In a hot melt head, air at up to 6 bar pulls the heated barrel sleeve upward with about 1.04 kN, and closing its cap twists it; this piece must hold the sleeve down on the heater block and stop it turning, at 150 °C. From the barrel's axis and the block's top face, the sleeve's foot is a collar 54.8 mm across and 1.5 mm thick, with a flat 26 mm behind the axis, and its 52 mm neck must pass through from below as the piece is lowered on. The block has M3 threads at ±21.5 mm across and ±23 mm front to back, is 60 mm wide and ends 31 mm in front; a plate stands 30 mm behind, a jacket starts 3.5 mm above, and 300 are needed a year.

Only 3.5 mm of height is free, so the answer is a 3 mm plate over the collar, milled from 6061-T6, which stands 150 °C. Its 52.2 mm bore clears the neck.

A 1.5 mm deep seat in the underside takes the collar, and leaves a 1.5 mm lip above it. Sheared round its 55 mm edge, the lip sees about 4 MPa. The seat ends in a flat 0.1 mm behind the collar's own, so cap torque goes into the plate and not into friction.

Four M3 screws share the 1.04 kN, 260 N each. Their countersunk heads stay level with the top. Beside the bore the plate is only 3.9 mm wide, and behind it 2.9 mm, so between the screws it is springy and the collar will bear mostly near the corners. A 6 bar proof test, hot, has to confirm that. The front corners are chamfered 3 mm.

The part in build123d (millimetres):

```python
"""Barrel flange."""

import math
from collections import namedtuple
from build123d import *

CLEAR = {3: 3.4, 4: 4.5, 5: 5.5, 6: 6.6}
SUNK = {3: 6.72, 4: 8.96, 5: 11.2}  # heads of ISO 10642
POINT = math.tan(math.radians(31))  # a drill's point, as a share of its radius
BODY_HALF = 30
HEATER_FRONT = -31
HEATER_CHAMFER = 3
FLANGE_T, FLANGE_REAR, FLANGE_SCREW = 3, 29, (21.5, 23)
SLEEVE_NECK = 52
COLLAR_D, COLLAR_T, COLLAR_FLAT = 54.8, 1.5, 26  # the sleeve's foot, keyed against the cap's torque
UP = Vector(0, 0, 1)
DOWN = -UP
BOTH = (-1, 1)
ADD, CUT = Mode.ADD, Mode.SUBTRACT
STANDING = (Align.CENTER, Align.CENTER, Align.MIN)


def disc(d, z0, z1, mode=ADD):
    with Locations((0, 0, min(z0, z1))):
        Cylinder(d / 2, abs(z1 - z0), align=STANDING, mode=mode)


def facing(points, way):
    return Locations(*[Plane(p, z_dir=way).location for p in points])


def grid(dx, dy, z, x=0, y=0):
    """The corners of a rectangle, from its half sides."""
    return [(x + i * dx, y + j * dy, z) for i in BOTH for j in BOTH]


Drilling = namedtuple("Drilling", "points way d depth blind counterbore countersink pitch")
DRILLINGS = []  # a record of the drilled holes; the solid doesn't depend on it


def holes(points, way, d, depth, blind=False, counterbore=None, countersink=None, pitch=None):
    """Drilled from the points along way; a blind hole ends in the drill's point."""
    DRILLINGS.append(Drilling([Vector(p) for p in points], way, d, depth, blind, counterbore, countersink, pitch))
    with facing(points, way):
        disc(d, 0, depth, CUT)
        if blind:
            with Locations((0, 0, depth)):
                Cone(d / 2, 0, d / 2 * POINT, align=STANDING, mode=CUT)
        if counterbore:
            disc(counterbore[0], 0, counterbore[1], CUT)
        if countersink:
            Cone(countersink / 2, d / 2, (countersink - d) / 2, align=STANDING, mode=CUT)


def outline(corners, radius=0):
    """A polygon; a corner may bring its own radius as a third number."""
    with BuildSketch() as sketch:
        points = [c[:2] for c in corners]
        area = sum(a[0] * b[1] - a[1] * b[0] for a, b in zip(points, points[1:] + points[:1]))
        Polygon(*(points if area > 0 else points[::-1]), align=None)
        for c in corners:
            if r := c[2] if len(c) > 2 else radius:
                fillet(sketch.vertices().sort_by_distance(c[:2])[0], r)
    return sketch.sketch


def rounded(x0, x1, y0, y1, radius=0):
    return outline([(x0, y0), (x1, y0), (x1, y1), (x0, y1)], radius)


def mirrored(half):
    """A section that is symmetric about its second axis, from its right half."""
    return half + [(-c[0], *c[1:]) for c in half[::-1] if c[0]]


def along_z(sketch, z0, z1, mode=ADD, on=Location()):
    extrude(on * Pos(0, 0, z0) * sketch, z1 - z0, dir=Plane(on).z_dir, mode=mode)


def chamfered(front, rear, chamfer):
    """The head's width, with its front corners taken off."""
    return outline(mirrored([(BODY_HALF, rear), (BODY_HALF, front + chamfer), (BODY_HALF - chamfer, front)]))


with BuildPart() as flange:
    along_z(chamfered(HEATER_FRONT, FLANGE_REAR, HEATER_CHAMFER), 0, FLANGE_T)
    disc(SLEEVE_NECK + 0.2, 0, FLANGE_T, CUT)
    with BuildSketch():  # the seat of the sleeve's collar
        Circle(COLLAR_D / 2 + 0.1)
        add(rounded(-BODY_HALF, BODY_HALF, COLLAR_FLAT + 0.1, FLANGE_REAR), mode=CUT)
    extrude(amount=COLLAR_T, mode=CUT)
    holes(grid(*FLANGE_SCREW, FLANGE_T), DOWN, CLEAR[3], FLANGE_T, countersink=SUNK[3])

result = flange.part
```
